Two M6 studs hold a basin mixer to its deck, and this piece passes their pull into the tap's hollow column. The column is stainless 304, 42.6 mm square inside, and the piece is fixed for good inside it, flush with its foot. Measured from the column's axis, with +x to the rear, the studs are at x 9.5, y ±7 mm and pull about 2.1 kN each; their 8 mm collars bear on the underside. Two hoses pass upwards at x -4.5, y ±7 mm, with shoulders 13 mm in diameter. The place is dry but humid. The maker needs 60,000 a year and has no press above 125 tonnes.

The material follows the column: 304 plate, so that the weld joins like to like. At 6 mm thick it gives each stud six turns of M6 thread without a separate nut.

The blank is 42.2 mm square, leaving 0.2 mm a side for the filler wire to bridge. One slot, 27.8 x 13.8 mm, passes both hose shoulders with 0.4 mm round them. Two separate holes would leave only a 0.2 mm web between them. From the slot to the stud's thread there is 4.1 mm of metal.

Slot and outline are punched. Their 238 mm of cut edge needs about 238 x 6 x 500 MPa = 715 kN, or 73 tonnes, within the press. The stud holes are then drilled and tapped.

The part in CadQuery (millimetres):

```python
"""Column floor."""

import cadquery as cq

COLUMN = 45
COLUMN_WALL = 1.2
FLOOR_T, FLOOR_R, FLOOR_PLAY, FLOOR_SLOT = 6, 1, 0.4, 13.8
COLUMN_IN = COLUMN - 2 * COLUMN_WALL
INLET_X = -4.5
INLET_Y = 7
STUD_X = 9.5
STUD_Y = 7
STUD_D = 6
STUDS = [(STUD_X, STUD_Y), (STUD_X, -STUD_Y)]

floor = (
    cq.Workplane("XY")
    .rect(COLUMN_IN - FLOOR_PLAY, COLUMN_IN - FLOOR_PLAY)
    .extrude(FLOOR_T)
    .edges("|Z")
    .fillet(FLOOR_R)
    .faces(">Z")
    .workplane(origin=(0, 0, FLOOR_T))
    .pushPoints([(INLET_X, 0)])
    .slot2D(2 * INLET_Y + FLOOR_SLOT, FLOOR_SLOT, 90)
    .cutThruAll()
    .pushPoints(STUDS)
    .hole(STUD_D)
)

result = floor
```
